A floor-level sensor arm bolts to the end beam of a steel machine frame through two M8 screws, 100 mm apart and 40 above the floor, and this piece gives those screws their threads; 120 a year. The beam is a painted 90 mm square tube with a 5 mm wall, its flat side running from 22 to 98 above the floor, with 9 mm holes behind the screws for their tips. Someone stepping on the arm pulls each screw with about 10 kN, and the arm's flange is 128 wide and 8 thick.

Five millimetres of tube wall hold only four turns of M8. A 10 mm pad doubles that to eight, which is ample for 10 kN in mild steel.

S235 welds straight to the beam and is painted with it. The blank is laser-cut with both holes, then tapped, so the only machining is the thread.

It is 128 mm wide, flush with the flange, and 34 high with the holes on its middle line. That puts its lower edge 23 mm above the floor, just on the flat of the tube, so the weld's root has a square corner. Only 1 mm of flat is left below it, so a 4 mm bead runs 3 mm onto the tube's radius; the surface falls away by just 0.7 mm there, which the bead fills. From each hole's centre 14 mm remain to the end, which keeps the weld off the thread. The corners have a radius of 4 mm, so the bead can run round them.

CAD program (build123d, mm):

```python
"""Sensor pad. Welded to the exit beam and tapped M8

The origin is 35 above the floor, on the beam's face; y points up and z away from the beam.
"""

from build123d import *

SENSOR_BOLTS = [(-50, 5), (50, 5)]
SENSOR_FLANGE_W = 128
SENSOR_PAD_T = 10
CUT = Mode.SUBTRACT


def pierce(d, places):
    """Round holes in a sketch."""
    with Locations(*places):
        Circle(d / 2, mode=CUT)


with BuildPart() as pad:
    with BuildSketch():
        with Locations((0, SENSOR_BOLTS[0][1])):
            RectangleRounded(SENSOR_FLANGE_W, 34, 4)
        pierce(8, SENSOR_BOLTS)
    extrude(amount=SENSOR_PAD_T)

result = pad.part
```
